This part anchors a drone's arm inside its hub, centred 389 mm from the hub's middle. The hub's two 4 mm plates are 190 mm apart and can be drilled to suit. From the point halfway between them, two 60 mm arm tubes pass 58 mm above and below. Each is lined to a 4.9 mm wall and may be drilled through. In flight they pull and push along their axes with 14.4 kN each. A beam 24 mm wide and 25 mm high arrives on the centre from inboard. Its end, tapped M8, lies 392 mm from the hub's middle and brings 0.78 kN downward. A 3 mm lead runs past, 28 mm to one side and 20 mm below the middle. The yearly need is 180.

The tubes' 14.4 kN needs a positive hold, since friction on a smooth tube could creep. An 11 mm fitted bolt crosses each tube in a reamed hole. Its shank ends 4.9 mm inside the far wall, where half the load gives about 130 MPa of bearing pressure. That points to 7075, milled from plate.

The block is 22 mm thick and 80 mm wide, which leaves 9.9 mm beside each 60.2 mm bore. Between the bores it narrows to 48 mm, and the lead passes with 2.5 mm to spare.

The beam's end sits in a pocket 14 mm deep, and an M8 screw through the remaining 8 mm holds it. The pocket is 40 mm wide so that its cutter radii miss the beam's edges.

Two M6 threads at each end clamp the plates. Two 8 mm dowels beside them carry the shear.

The part in FreeCAD (millimetres):

```python
"""Root block. Takes the tubes' fitted bolts and the end of the beam, whose sizes are named SPIDER.

The origin is the block's middle, 389 mm from the hub's middle: x points outboard along the arm, z up.
"""

import FreeCAD as App
import Part
from FreeCAD import Vector

PITCH = {3: 0.5, 4: 0.7, 5: 0.8, 6: 1, 8: 1.25, 10: 1.5, 12: 1.75, 16: 2}
CLEAR = {3: 3.4, 4: 4.5, 5: 5.5, 6: 6.6, 8: 9, 16: 16.5}
THREAD_DEPTH = {4: 10, 6: 14, 8: 15}  # of blind holes
LEAD_IN = 0.5
TUBE_Z = 58
TUBE_SEAT = 60.2  # takes the tube at its upper limit
HUB_H = 190
ROOT_T, ROOT_W, ROOT_WAIST, ROOT_WAIST_H, ROOT_CORNER = 22, 80, 48, 56, 8.5
ROOT_BLOCK_X = 389
ROOT_SCREW_Y = 32
DOWEL_Y = 21
DOWEL_SEAT = 7.98
DOWEL_DEPTH = 9
FIT_HOLE = 11.02
SPIDER_R = 392
SPIDER_POCKET = (40, 25.8, 6.5)
X, Y, Z = Vector(1, 0, 0), Vector(0, 1, 0), Vector(0, 0, 1)
BOTH = (1, -1)


def four(x, y):
    return [(a * x, b * y) for a in BOTH for b in BOTH]


def facing(at, way):
    """A place whose z points along way: a hole's mouth or a screw's seat."""
    return App.Placement(Vector(*at), App.Rotation(Z, way))


def cut_at(body, places, tool):
    for place in places:
        body = body.cut(tool.transformed(place.toMatrix()))
    return body


def lead_ins(body, mouths, d, lead_in):
    return cut_at(body, mouths, Part.makeCone(d / 2, d / 2 + lead_in, lead_in, Vector(0, 0, -lead_in)))


def holes(body, mouths, d, depth, lead_in=0):
    body = cut_at(body, mouths, Part.makeCylinder(d / 2, depth, Vector(0, 0, -depth)))
    if lead_in:
        body = lead_ins(body, mouths, d, lead_in)
    return body


def through_holes(body, mouths, d, depth, lead_in):
    body = holes(body, mouths, d, depth, lead_in)
    far_end = App.Placement(Vector(0, 0, -depth), App.Rotation(X, 180))
    return lead_ins(body, [m * far_end for m in mouths], d, lead_in)


def core_drill(d):
    return round(d - PITCH[d] + 0.01, 1)


def blind_threads(body, mouths, d):
    body = holes(body, mouths, d, THREAD_DEPTH[d])
    return holes(body, mouths, core_drill(d), THREAD_DEPTH[d] + 3 * PITCH[d])


def rounded_block(x, y, width, height, corner):
    """ROOT_T thick from x up, centred on y and on z = 0, its edges along x rounded."""
    box = Part.makeBox(ROOT_T, width, height, Vector(x, y - width / 2, -height / 2))
    return box.makeFillet(corner, [e for e in box.Edges if e.BoundBox.XLength > ROOT_T / 2])


def root_body():
    """Stands between the hub's plates, across both tubes."""
    root = Part.makeBox(ROOT_T, ROOT_W, HUB_H, Vector(-ROOT_T / 2, -ROOT_W / 2, -HUB_H / 2))
    for s in BOTH:
        root = root.cut(
            rounded_block(-ROOT_T / 2, s * (ROOT_WAIST + ROOT_W) / 2, ROOT_W, ROOT_WAIST_H, ROOT_CORNER)
        )
    root = through_holes(root, [facing((ROOT_T / 2, 0, s * TUBE_Z), X) for s in BOTH], TUBE_SEAT, ROOT_T, LEAD_IN)
    root = blind_threads(root, [facing((0, y, s * HUB_H / 2), Z * s) for y, s in four(ROOT_SCREW_Y, 1)], 6)
    dowels = [facing((0, y, s * HUB_H / 2), Z * s) for y, s in four(DOWEL_Y, 1)]
    root = holes(root, dowels, DOWEL_SEAT, DOWEL_DEPTH)
    point_h = 0.3 * DOWEL_SEAT
    point = Part.makeCone(0, DOWEL_SEAT / 2, point_h, Vector(0, 0, -DOWEL_DEPTH - point_h))  # the drill's point
    return cut_at(root, dowels, point)


block = root_body()
block = holes(block, [facing((0, ROOT_W / 2, s * TUBE_Z), Y) for s in BOTH], FIT_HOLE, ROOT_W, LEAD_IN)
block = block.cut(rounded_block(SPIDER_R - ROOT_BLOCK_X - ROOT_T, 0, *SPIDER_POCKET))
block = holes(block, [facing((ROOT_T / 2, 0, 0), X)], CLEAR[8], ROOT_T)

result = block.removeSplitter()
Part.show(result)
```
